At each end of a mower's lift cylinder an eye, 36 mm wide with a 16 mm bore, sits between two steel lugs. The lugs are 8 mm thick, also bored 16 mm, and measure 53 mm over their outer faces. The joint between them must carry the cylinder's pull of 8.8 kN and its push of 12.6 kN, and let the cylinder swing as the head rises. It is taken apart for service with hand tools. Mud, rain and fertiliser reach it. Two are used on each machine, 600 a year.

A plain pin does this, with a head on one side and a clip on the other, so that it pulls out one way. It is turned from C45 and zinc plated, with a yellow passivation.

At 15.9 mm it slides through the 16 mm bores. In double shear it sees 12,600 / (2 × 199) = 32 MPa. Bending decides: half the load acts 13.5 mm from the middle of each lug, so 6,300 × 13.5 / 395 = 215 MPa, which C45 carries.

The head is 24 mm across and 5 mm thick. A groove for a 12 mm E-clip begins 53.4 mm from the head, which leaves 0.4 mm of end play over the lugs. The groove lies outside the loaded length, so it does not weaken the pin. The end runs on to 73 mm, with a 4 mm cross hole.

The model, in CadQuery:

```python
"""Ram pin."""

import cadquery as cq

PIN_D, CLIP_D, CLIP_W = 16, 12, 1.35  # pins with E-clips DIN 6799 12
RAM_EYE_W = 36
RAM_LUG_T = 8

RAM_SPAN = RAM_EYE_W + 1 + 2 * RAM_LUG_T
RAM_GROOVE = RAM_SPAN + 0.4
RAM_PIN_HOLE = 4, RAM_SPAN + 13  # diameter and place

HEAD_R, HEAD_T = 12, 5
SHAFT_R = (PIN_D - 0.1) / 2
END = RAM_SPAN + 20

# The clip groove keeps its sharp edges.
profile = [
    (0, -HEAD_T),
    (HEAD_R - 1, -HEAD_T),
    (HEAD_R, -HEAD_T + 1),
    (HEAD_R, -0.4),
    (HEAD_R - 0.4, 0),
    (SHAFT_R, 0),
    (SHAFT_R, RAM_GROOVE),
    (CLIP_D / 2, RAM_GROOVE),
    (CLIP_D / 2, RAM_GROOVE + CLIP_W),
    (SHAFT_R, RAM_GROOVE + CLIP_W),
    (SHAFT_R, END - 1),
    (SHAFT_R - 1, END),
    (0, END),
]

pin = cq.Workplane("XZ").polyline(profile).close().revolve(360, (0, 0), (0, 1))
pin_hole = (
    cq.Workplane("XZ")
    .center(0, RAM_PIN_HOLE[1])
    .circle(RAM_PIN_HOLE[0] / 2)
    .extrude(PIN_D, both=True)
)

result = pin.cut(pin_hole)
```
